Background: an upright post on a boat's side rail carries a ducted propeller. Pushed fore or aft, it would bend at its foot. This part props it from ahead.

Datum: the corner where the rail's top meets the post's fore face, with x forward and y up.
- Rail and post are both 20 mm square thin-walled steel tube.
- Worst push: 300 N along x on the post, at y = 266.
- The duct's lower edge is at y = 87, from x = 1 to 11. Rod ends reach down to y = 83 at x = 16 and x = 84. Keep clear of both.
- Both ends will be closed once it is fitted.
- Need: 20 a year, for outdoor use in spray.

The push makes 300 x 266 = 80 N m at the rail. I set the brace at 30° with its foot centred 84 mm ahead, so its axis meets the post 48.5 mm up. If it took the whole moment it would carry about 1,900 N along its length. In 20 x 20 x 1 mm tube, some 74 mm², that is only 26 MPa. The size is chosen so that its sides line up with those of rail and post, and load doesn't land in the middle of a 1 mm wall.

A 45° brace from the same foot would strike the duct's lower edge. At 30° it stays about 27 mm clear of that edge, and as much of the rods.

It is 304 tube with two saw cuts, 60° and 30° from square. A 3 mm hole in the underside vents it during welding. The hole wouldn't drain the tube: it lies some 14 mm above the rail, and spray that got in would stand in the foot. So I have it filled with neutral-cure silicone sealant once both ends are welded, the welds are cold and the tube is dry.

CAD program (CadQuery, mm):

```python
"""Post brace. The origin is the middle of its foot, 84 ahead of the brief's datum; x runs up the tube's axis towards the post, y out of its upper side."""

from math import cos, radians, tan
import cadquery as cq

TUBE, WALL, TUBE_R = 20, 1, 2  # square 304 tube
VENT = 3  # vents and drains in welded tubes
BRACE_ANGLE, BRACE_RUN = 30, 84
BRACE_L = BRACE_RUN / cos(radians(BRACE_ANGLE))
VENT_X = 45

# mitres: x gained per unit of y
start, end = tan(radians(BRACE_ANGLE - 90)), tan(radians(BRACE_ANGLE))

tube = (
    cq.Workplane("YZ", origin=(-TUBE, 0, 0))
    .rect(TUBE, TUBE)
    .extrude(BRACE_L + 2 * TUBE)
    .edges("|X")
    .fillet(TUBE_R)
    .faces("<X or >X")
    .shell(-WALL)
)

mitred = (
    cq.Workplane("XY")
    .polyline([
        (-TUBE * start, -TUBE),
        (BRACE_L - TUBE * end, -TUBE),
        (BRACE_L + TUBE * end, TUBE),
        (TUBE * start, TUBE),
    ])
    .close()
    .extrude(TUBE, both=True)
)

# too high to drain the foot: filled with sealant after welding
vent = cq.Workplane("XZ", origin=(VENT_X, 0, 0)).circle(VENT / 2).extrude(TUBE)

result = tube.intersect(mitred).cut(vent)
```
